Design the inner half of a running robot's left shank, knee axis to ankle axis 262 mm. The origin is the knee axis in the split plane; u is back, v up, x outward. The knee pin is 12 mm, and the knee link's 12 mm pin sits at (16.1, -34.4) and pulls up to 6.1 kN, half of it on this piece. The link is 10 mm thick. The thigh leaves room for a tongue out to x = -12. Its slot ends 6 mm above the knee axis, ahead of the pin, and is to stop the knee 3° past straight.

An ankle crank turns about (-8, -66), reaching x = -12, with an 8 mm stub on to x = -20.5 that loads its bearing with 2.2 kN. The crank's arm is 29 mm long, with an 8 mm radius round its pin, and swings from 63° below straight ahead to 58° above. An 8 mm link runs from that pin down the front at x = -5 to the foot, 42 mm ahead of the ankle axis when the foot is level. The foot's lug, 16 mm wide about x = -5, turns on a 10 mm pin that ends at x = -20.5. The outer half has M4 threads at (-42, -37), (17, -103), (14, -163) and (8, -224), and 4 mm dowels at (5, -101) and (-4, -224). A 54 × 1 mm disc closes the calf. 200 a year, dry.

Most of this piece is room for moving parts, so what remains must run unbroken from knee to ankle. I mill it from 7075 plate, the hollow side first and the crowned side second, in soft jaws.

The knee tongue is 12 mm deep and loses 5.5 mm to the link's slot. The remaining 6.5 mm carries the link's pin at 3,050 / (12 × 6.5) = 39 MPa. A heel on the tongue stops the knee just past straight.

Behind the crank's room an upright rib carries a 10 mm bore for the stub's bush. The stub runs 7.5 mm deep in the bush, so 2.2 kN gives 2,200 / (8 × 7.5) = 37 MPa. The metal beside the rib is pocketed to 2 mm under the round seat of the calf's disc, which also hides the bore.

The shin is slotted at the front for the ankle link. The lower pockets step with the crown. Four M4 heads are sunk from the inner side, and one of the dowel holes is a slot. The pocket above the counterbore at (14, -163) ends at v = -158, which leaves 2.3 mm of wall between them. Ending it at v = -160 would leave only 0.4 mm, which the cutter could tear.

The model, in FreeCAD:

```python
"""Left inner shank."""

import math
import FreeCAD as App
import Part
from FreeCAD import Vector

SHANK = 262
CLEAR = {2: 2.2, 2.5: 2.7, 3: 3.4, 4: 4.5, 5: 5.5, 6: 6.6}
SINK = {2: 4.3, 2.5: 5, 3: 6, 4: 7.5, 5: 9.5, 6: 11}
DOWEL_DEEP, DOWEL_SLOT = 7, 0.6  # depth of dowel holes; the second dowel of a pair slides into a slot that is this much longer than wide
LEAD_IN = 0.4
FLOOR = 2
KNEE_BORE = 12  # GE 12 spherical plain bearing
KNEE_CRANK = 38
KNEE_LEVER = 25
KNEE_EYE = 12
KNEE_LINK = 10
TONGUE = 12
KNEE_STOP, STOP_FACE = 3, 6  # this many degrees past straight, a heel on the shank's tongue meets the end of the thigh's slot, which lies this high above the knee
ANKLE_DRIVE, ANKLE_FACE, FOOT_IN = (-8, -66), 2, 5
ANKLE_EYE = 8
ANKLE_PIN = 10
LUG = 8
ANKLE_THICK = 2 * (ANKLE_FACE + FOOT_IN)
ANKLE_PIN_ENDS = (-20.5, 9.5)
SHIN, ANKLE_ROUND, CALF = (-21, -125, 30), (0, -SHANK, 15), (*ANKLE_DRIVE, 34)
SHANK_OUTLINE = [(-40, -38, 10), SHIN, ANKLE_ROUND, CALF]
SHANK_INSIDE = [(-285, 20), (-200, 25), (-130, 31), (-70, 36), (-20, 35)]
SHANK_EDGE, SHANK_GRIP, SHIN_SLOT, CALF_CAP = 5, 12, 14, 33.5
SHANK_POCKETS = [(-106, -127, -144, -158), (-166, -187, -203, -218)]  # top, terraces and bottom of each pocket; the upper one stops short of a screw's counterbore
CRANK_ROOM = [(*ANKLE_DRIVE, 26), (-23.4, -41.4, 9), (-11, -66, 35.4), (-21, -92, 9.2)]
SHANK_SCREWS, SHANK_DOWELS = [(-42, -37), (17, -103), (14, -163), (8, -224)], [(5, -101), (-4, -224)]
JOINT_CAP = (54, 1)


def leftward(a, b):
    """The unit normal, toward the inside, of the tangent from circle a to circle b."""
    turn = math.atan2(b[1] - a[1], b[0] - a[0]) + math.acos((b[2] - a[2]) / math.dist(a[:2], b[:2]))
    return math.cos(turn), math.sin(turn)


def beside(a, b, v, gap):
    """The point at height v that lies gap inside the tangent from circle a to circle b."""
    nu, nv = leftward(a, b)
    return a[0] + (gap - a[2] - (v - a[1]) * nv) / nu, v


def belt(circles):
    """The face inside a belt laid anticlockwise round circles (u, v, radius) in the YZ plane; 0 is a sharp corner, a negative radius a hollow."""
    normals = [leftward(a, b) for a, b in zip(circles, circles[1:] + circles[:1])]
    on = lambda c, n: Vector(0, c[0] - c[2] * n[0], c[1] - c[2] * n[1])
    edges = []
    for k, c in enumerate(circles):
        come, go = (math.atan2(n[1], n[0]) for n in (normals[k - 1], normals[k]))
        half = come + ((go - come) % math.tau if c[2] > 0 else -((come - go) % math.tau)) / 2
        if c[2]:
            edges.append(Part.Arc(on(c, normals[k - 1]), on(c, (math.cos(half), math.sin(half))), on(c, normals[k])).toShape())
        edges.append(Part.makeLine(on(c, normals[k]), on(circles[(k + 1) % len(circles)], normals[k])))
    return Part.Face(Part.Wire(edges))


def panel(u0, v0, u1, v1):
    return belt([(u0, v0, 0), (u1, v0, 0), (u1, v1, 0), (u0, v1, 0)])


def slab(face, start, end):
    return face.translated(Vector(min(start, end), 0, 0)).extrude(Vector(abs(end - start), 0, 0))


def drill(spot, d, start, end):
    return Part.makeCylinder(d / 2, abs(end - start), Vector(min(start, end), *spot), Vector(1, 0, 0))


def sink(spots, m, top, seat, end):
    """Counterbored clearance holes."""
    return [drill(spot, SINK[m], top, seat) for spot in spots] + [drill(spot, CLEAR[m], seat, end) for spot in spots]


def bore(spot, d, start, end, lead=LEAD_IN):
    """A fitted hole with a lead-in at its start."""
    base, way = Vector(start, *spot), Vector(math.copysign(1, end - start), 0, 0)
    hole = Part.makeCylinder(d / 2, abs(end - start), base, way)
    return hole.fuse(Part.makeCone(d / 2 + lead, d / 2, lead, base, way))


def dowel_seats(dowels, d, start, end):
    """A round hole that locates, and a slot that points at it and only clocks, so that the dowels' distance may scatter."""
    (hu, hv), (su, sv) = dowels
    reach = DOWEL_SLOT / 2 / math.dist(*dowels)
    du, dv = (su - hu) * reach, (sv - hv) * reach
    slot = belt([(su - du, sv - dv, d / 2), (su + du, sv + dv, d / 2)])
    return [drill(dowels[0], d, start, end), slab(slot, start, end)]


KNEE_PIVOT = (KNEE_CRANK * math.cos(math.radians(KNEE_LEVER - 90)), KNEE_CRANK * math.sin(math.radians(KNEE_LEVER - 90)))
STOP_TURN = App.Rotation(Vector(0, 0, 1), KNEE_STOP)
KNEE_HEEL = [(*tuple(STOP_TURN.multVec(Vector(u, STOP_FACE - r, 0)))[:2], r) for u, r in ((-22, -3.5), (-26, 1))]  # the hollow at its root, and its tip


def crown(widths):
    curve = Part.BSplineCurve()
    curve.interpolate([Vector(-w, -80, v) for v, w in widths])
    return curve


def width_at(widths, v):
    curve = crown(widths)
    low, high = curve.FirstParameter, curve.LastParameter
    for _ in range(60):
        middle = (low + high) / 2
        if curve.value(middle).z < v:
            low = middle
        else:
            high = middle
    return -curve.value(low).x


def limb_half(outline, widths, edge):
    """Half a limb: its side outline, crowned across to the widths, with a rounded edge."""
    (low, narrow), (top, wide) = widths[0], widths[-1]
    rest = Part.makePolygon([Vector(-wide, -80, top), Vector(0, -80, top), Vector(0, -80, low), Vector(-narrow, -80, low)])
    profile = Part.Face(Part.Wire([crown(widths).toShape()] + rest.Edges))
    half = profile.extrude(Vector(0, 160, 0)).common(slab(belt(outline), -80, 80))
    if half.ShapeType != "Solid":
        half = half.Solids[0]
    return half.makeFillet(edge, [e for e in half.Edges if max(v.X for v in e.Vertexes) < -1])


def floor_at(widths, v):
    """How deep a pocket may go that reaches down to v."""
    return math.floor(2 * (width_at(widths, v) - FLOOR)) / 2


def shank_half(widths):
    """Half a shank with its knee tongue, and the rooms for knee link, ankle crank, ankle link and foot."""
    half = limb_half(SHANK_OUTLINE, widths, SHANK_EDGE)
    tongue = belt([(0, 0, 20), *KNEE_HEEL, (-27, -21, -7), (-38, -37, 8), (17, -60, 8), (*KNEE_PIVOT, KNEE_EYE)])
    half = half.fuse(slab(tongue, 0, -TONGUE)).removeSplitter()
    rooms = [
        bore((0, 0), KNEE_BORE, -TONGUE, 0),
        slab(belt([(*KNEE_PIVOT, KNEE_EYE + 0.5), (70, -88, 9), (70, 40, 0), (10, 40, 0), (0, 0, -10)]), 0, -(KNEE_LINK / 2 + 0.5)),
        slab(belt([(-38.3, -70, 9), (-40, 15 - SHANK, 8), (-24, 15 - SHANK, 8), (-23, -70, 8)]), 0, -SHIN_SLOT / 2 - FOOT_IN),
        slab(panel(-70, 15 - SHANK, -30, SHIN[1] - 2), 0, -SHIN_SLOT / 2 - FOOT_IN),  # the slot is open from the shin's crest down
        slab(belt(CRANK_ROOM), 0, -(ANKLE_THICK / 2 + 1) - FOOT_IN),
        slab(panel(-60, -SHANK - 30, 60, 28 - SHANK), 0, -(LUG + 1.2) - FOOT_IN),
    ]
    front = lambda v, r: (max(beside(SHIN, ANKLE_ROUND, v, r + 3)[0], SHIN[0] - SHIN[2] + r + 4), v, r)
    back = lambda v, r: (*beside(ANKLE_ROUND, CALF, v, r + 3), r)
    for top, *terraces in SHANK_POCKETS:
        for low in terraces:
            rooms.append(slab(belt([front(top - 10, 10), front(low + 10, 10), back(low + 10, 10), back(top - 10, 10)]), 0, -floor_at(widths, low)))
    for room in rooms:
        half = half.cut(room)
    return half


def make_inner_shank():
    half = shank_half(SHANK_INSIDE)
    cuts = sink(SHANK_SCREWS, 4, -60, -SHANK_GRIP, 0)
    cuts += dowel_seats(SHANK_DOWELS, 4, 0, -DOWEL_DEEP)
    cuts.append(drill(KNEE_PIVOT, KNEE_EYE + 4, -TONGUE, -60))  # way in for the link's pin
    cuts.append(bore(KNEE_PIVOT, KNEE_EYE, -TONGUE, 0))
    cuts.append(bore(ANKLE_ROUND[:2], ANKLE_PIN, ANKLE_PIN_ENDS[0] - 1.3, 0, lead=1))
    rib = belt([(0, -45, 1), (0, 0, 9), (0, 45, 1), (0, 0, 9)]).translated(Vector(0, *ANKLE_DRIVE))  # carries the bush for the ankle crank's stub; a round cap hides its bore
    for room in belt(CRANK_ROOM).cut(rib).Faces:
        cuts.append(slab(Part.Face(room.OuterWire.makeOffset2D(-4).makeOffset2D(4)), 0, FLOOR - CALF_CAP))
    cuts.append(drill(ANKLE_DRIVE, JOINT_CAP[0] + 0.4, -CALF_CAP, -60))
    cuts.append(bore(ANKLE_DRIVE, ANKLE_EYE + 2, ANKLE_FACE - ANKLE_THICK - 1, -CALF_CAP))
    for cut in cuts:
        half = half.cut(cut)
    return half.removeSplitter()


result = make_inner_shank()
Part.show(result)
```
